At the rear of a warehouse robot, two charging contacts meet a dock. The bracket carries their insulating block and also stops the battery from sliding back; 1,500 a year.

Datums: the frame's pads (height 0), the centre line, and the upright plane on which the block sits.
- Block: middle at height 100 mm, two M4 screws 120 mm apart. The contacts' studs and cable lugs reach forward through the plane, within 84 x 48 mm.
- Frame: two M5 threads, 55 mm left and right, 18 mm behind the plane.
- Battery: its rear face is 25.7 mm ahead of the plane. Two rubber buffers, 20 mm across and 23 mm long with M6 studs, are to bear on it at height 24 mm, 30 mm left and right.
- The dock presses with 80 N in all, and the contacts should give way by less than 1 mm.
- With the battery in place, no spanner reaches behind the block.

Stiffness decides here. I take an angle bent from 2.66 mm S235 sheet, 138 mm wide. The dock's 80 N at 100 mm height bend the upright by about 0.6 mm and load the bend to about 50 MPa. The foot carries the same moment over the 18 mm to its screws, and its tilt adds about 0.3 mm at the contacts: 0.9 mm in all, just under the 1 mm allowed. A 1.5 mm sheet would give way by about 5 mm.

That thickness also sets the buffers right: 25.7 less 2.7 leaves the 23 mm they need to touch the battery.

The foot turns to the rear, away from the battery, so its two screws can be reached once the rear cover is off. The upright ends at 132 mm, 8 mm above the window for studs and lugs. The window is 84 x 48 mm, with round corners.

Two 5.4 mm holes take pressed-in M4 nuts for the block, since nobody can hold a loose nut there. Two 6.6 mm holes below take the buffers' studs. The piece is laser-cut, bent once and zinc plated.

The part in CadQuery (millimetres):

```python
"""Charge bracket. x runs forward and z up; the block's plane is at x = -490, and the frame's pads are at z = 60."""

import cadquery as cq

PORT_Z = 160
SEAT_Z = 60
SHEET = 2.66
BATTERY_STOP = (30, 84)
CHARGE_Y = -490
CHARGE_FOOT = (55, -508)
CHARGE_EARS = 120
CONTACT_PITCH = 44
CLEAR = {3: 3.4, 4: 4.5, 5: 5.5, 6: 6.6, 8: 9, 10: 11, 12: 12.5}
CLINCH_HOLE = 5.4
SIDES = (-1, 1)


def both(*points):
    """The points and their twins on the other side of the robot."""
    return [(s * p[0], *p[1:]) for p in points for s in SIDES]


CHARGE_HOLES = both(CHARGE_FOOT)
FOOT_END = CHARGE_FOOT[1] - 9
TOP_Z = PORT_Z + 32

# Bent to an inside radius of one thickness
strip = (
    cq.Workplane("XZ")
    .moveTo(FOOT_END, SEAT_Z)
    .lineTo(CHARGE_Y - SHEET, SEAT_Z)
    .tangentArcPoint((2 * SHEET, 2 * SHEET))
    .lineTo(CHARGE_Y + SHEET, TOP_Z)
    .lineTo(CHARGE_Y, TOP_Z)
    .lineTo(CHARGE_Y, SEAT_Z + 2 * SHEET)
    .tangentArcPoint((-SHEET, -SHEET))
    .lineTo(FOOT_END, SEAT_Z + SHEET)
    .close()
    .extrude(CHARGE_EARS / 2 + 9, both=True)
)

upright = cq.Workplane("YZ", origin=(CHARGE_Y, 0, 0))
window = (
    upright.center(0, PORT_Z)
    .rect(CONTACT_PITCH + 40, 48)
    .extrude(SHEET)
    .edges("|X")
    .fillet(6)
)
ear_holes = (
    upright.pushPoints(both((CHARGE_EARS / 2, PORT_Z)))
    .circle(CLINCH_HOLE / 2)
    .extrude(SHEET)
)
stop_holes = (
    upright.pushPoints(both(BATTERY_STOP))
    .circle(CLEAR[6] / 2)
    .extrude(SHEET)
)
foot_holes = (
    cq.Workplane("XY", origin=(0, 0, SEAT_Z))
    .pushPoints([(y, x) for x, y in CHARGE_HOLES])
    .circle(CLEAR[5] / 2)
    .extrude(SHEET)
)

result = strip.cut(window).cut(ear_holes).cut(stop_holes).cut(foot_holes)
```
